A short spar inside a drone's wing, just ahead of the elevon, that holds the elevon's four hinges.

Datum: s runs outward along the spar's middle plane, which is swept back 13.2°; z is up from the chord plane. All in mm.
- Two ribs, set fore and aft and so 13.2° off square to the spar, close the space at s −15.8 and s 713.4. Three more butt on the spar's front face near s 159, 344 and 529.
- Skins' inner faces: 14.8 above and 8.0 below at s 0; 11.1 and 7.4 at s 712. Both fall toward the rear.
- Hinge shanks Ø4, barbed for adhesive, at s 45, 225, 450 and 660, z 3. They enter from behind and can use up to 10 of depth. The hinge axis lies 16.5 behind the spar's rear face at s 45, and 14.4 at s 660.
- Loads: about 30 N of air load across the shanks, shared by the hinges, and 29 N along them from the pushrod at s 262.
- Damp and vibration. 200 a year.

Hinge shanks need depth of wood more than the spar needs strength. The air load puts at most some 10 N across a shank, 15 mm behind the spar and so 20 mm from the middle of the hole. That is 10 / (4 × 10) × (1 + 6 × 20 / 10) = 3.3 MPa at the hole's mouth, where spruce bears about 20 MPa under so thin a pin. The hinge next to the pushrod also sees some 28 N along its shank, which is 28 / (π × 4 × 10) = 0.2 MPa in the glue. So I take the full 10 mm, in spruce, which is light and glues well.

The outline is cut by laser, which leaves edges square to the face. The skins slope, so each edge follows the lower of the two heights at the front and rear faces. That makes the spar about 22 mm high inboard and 17.5 mm outboard, and the glue fills the thin wedge left over.

The ends are square too, though the ribs stand at 13.2°. At 726 mm long, the spar keeps its corners just clear of them.

Four 4.2 mm holes are drilled right through at z = 3. They alone line up the hinges, so they are drilled in a jig.

The model, in CadQuery:

```python
"""Rear spar, drawn flat: x is the brief's s, y is its z, and z points aft from the middle plane."""

import math
import cadquery as cq

STATIONS = [
    (0, -32, -899, 87, 42, 20),
    (235, -68, -879, 85, 40, 19),
    (470, -118, -812, 78, 35, 16),
    (720, -187, -711, 54, 25, 12),
    (860, -228, -671, 42, 20, 9),
    (1000, -272, -653, 33, 16, 6),
    (1180, -328, -669, 27, 13.5, 3),
    (1360, -387, -706, 24, 12.5, 0),
    (1800, -540, -806, 18, 10.5, 0),
    (2250, -700, -909, 12, 8.5, 0),
]
UP, DOWN = 1, -1
TRAILING_LAND, TRAILING_SLOPE, TRAILING_RUN = 1, 0.45, 3
BOND = 0.15
FIT = 0.1
THIN = 3
RIB_XS = (738, 940, 1143, 1347, 1520, 1700, 1880, 2060, 2190)
ELEVON_X0 = 1359
ELEVON_X1 = 2050
HINGE_Y, HINGE_Z, HINGE_SWEEP = -636, 3, 13
ELEVON_NOSE = (9, 6.5)
COVE_GAP = 1.2
HINGE_STATIONS = (45, 225, 450, 660)
HINGE_SHANK = 4
REAR_SPAR_OFF = 11.5
REAR_SPAR_T = 10


def faired(column):
    """A natural cubic spline through one column of the stations, alike on both sides."""
    rows = [(-r[0], r[column]) for r in STATIONS[:0:-1]] + [(r[0], r[column]) for r in STATIONS]
    xs, ys = zip(*rows)
    steps = [b - a for a, b in zip(xs, xs[1:])]
    bends = [0.0] * len(xs)
    for _ in range(60):
        for i in range(1, len(xs) - 1):
            turn = (ys[i + 1] - ys[i]) / steps[i] - (ys[i] - ys[i - 1]) / steps[i - 1]
            bends[i] = (6 * turn - steps[i - 1] * bends[i - 1] - steps[i] * bends[i + 1]) / (2 * (steps[i - 1] + steps[i]))

    def value(x):
        i = min(max(sum(start <= x for start in xs) - 1, 0), len(steps) - 1)
        b = (x - xs[i]) / steps[i]
        a = 1 - b
        return a * ys[i] + b * ys[i + 1] + ((a ** 3 - a) * bends[i] + (b ** 3 - b) * bends[i + 1]) * steps[i] ** 2 / 6
    return value


leading, trailing, upper_height, lower_height, lower_swell = (faired(column) for column in range(1, 6))


def aerofoil(x, u, side, out=0.0):
    """y and z at the share u * u of the chord (NACA four-digit thickness), lying "out" outside the skin's inner face."""
    high, chord, a = (upper_height if side == UP else lower_height)(x), leading(x) - trailing(x), u
    z = high * (2.969 * a - 1.26 * a ** 2 - 3.516 * a ** 4 + 2.843 * a ** 6 - 1.036 * a ** 8) + TRAILING_LAND * a * a
    rise = high * (2.969 - 2.52 * a - 14.064 * a ** 3 + 17.058 * a ** 5 - 8.288 * a ** 7) + 2 * TRAILING_LAND * a
    swell = lower_swell(x) / (0.8 ** 4 * 0.2) * (side == DOWN)
    z, rise = z + swell * (a ** 8 - a ** 10), rise + swell * (8 * a ** 7 - 10 * a ** 9)
    past = math.exp(chord * (a * a - 1) / TRAILING_RUN)
    z, rise = z - TRAILING_SLOPE * TRAILING_RUN * math.log(1 + past), rise - TRAILING_SLOPE * 2 * a * chord * past / (1 + past)
    run = math.hypot(rise, 2 * a * chord)
    return leading(x) - chord * a * a + out * rise / run, side * (z + out * 2 * a * chord / run)


def skin_z(x, y, side, out=0.0):
    low, high = 0.0, 1.0
    for _ in range(30):
        u = (low + high) / 2
        low, high = (u, high) if aerofoil(x, u, side, out)[0] > y else (low, u)
    return aerofoil(x, u, side, out)[1]


def at(place, *point):
    return (place * cq.Location(point)).toTuple()[0]


HINGE = cq.Location((ELEVON_X0, HINGE_Y, HINGE_Z), (0, 0, 1), -HINGE_SWEEP)
HINGE_L = (ELEVON_X1 - ELEVON_X0) / math.cos(math.radians(HINGE_SWEEP))


def nose_radius(along):
    return ELEVON_NOSE[0] + (ELEVON_NOSE[1] - ELEVON_NOSE[0]) * along / HINGE_L


COVE = HINGE * cq.Location(
    (0, nose_radius(0) + COVE_GAP, -HINGE_Z),
    (0, 0, 1),
    -math.degrees(math.atan((ELEVON_NOSE[0] - ELEVON_NOSE[1]) / HINGE_L)),
)
REAR_SPAR = COVE * cq.Location((0, REAR_SPAR_OFF, 0), (1, 0, 0), 90)


def reach(place, s, side, thickness, out=-BOND):
    """How far a plate can rise or sink at s before either of its faces meets the skin."""
    points = [at(place, s, 0, way * thickness / 2) for way in (1, -1)]
    return side * min(side * skin_z(x, y, side, out) for x, y, _ in points)


def stations(s0, s1):
    return [s1 - (s1 - s0) * k / 28 for k in range(29)]


def former(place, s0, s1, thickness):
    """The outline of a plate that stands between the skins."""
    upper, lower = ([(s, reach(place, s, side, thickness)) for s in stations(s0, s1)] for side in (UP, DOWN))
    return (
        cq.Workplane("XY")
        .spline(upper)
        .lineTo(*lower[-1])
        .spline(lower[-2::-1], includeCurrent=True)
        .close()
    )


HINGE_SEATS = [
    (at(REAR_SPAR.inverse * HINGE, s, nose_radius(s) + COVE_GAP + REAR_SPAR_OFF, 0)[0], HINGE_Z)
    for s in HINGE_STATIONS
]

spar_x = at(REAR_SPAR, 0, 0, 0)[0]
spar_run = at(REAR_SPAR, 1, 0, 0)[0] - spar_x
s0, s1 = ((x - spar_x) / spar_run for x in (RIB_XS[3] + THIN, RIB_XS[7] - THIN))

result = (
    former(REAR_SPAR, s0, s1, REAR_SPAR_T)
    .pushPoints(HINGE_SEATS)
    .circle((HINGE_SHANK + 2 * FIT) / 2)
    .extrude(REAR_SPAR_T / 2, both=True)
)
```
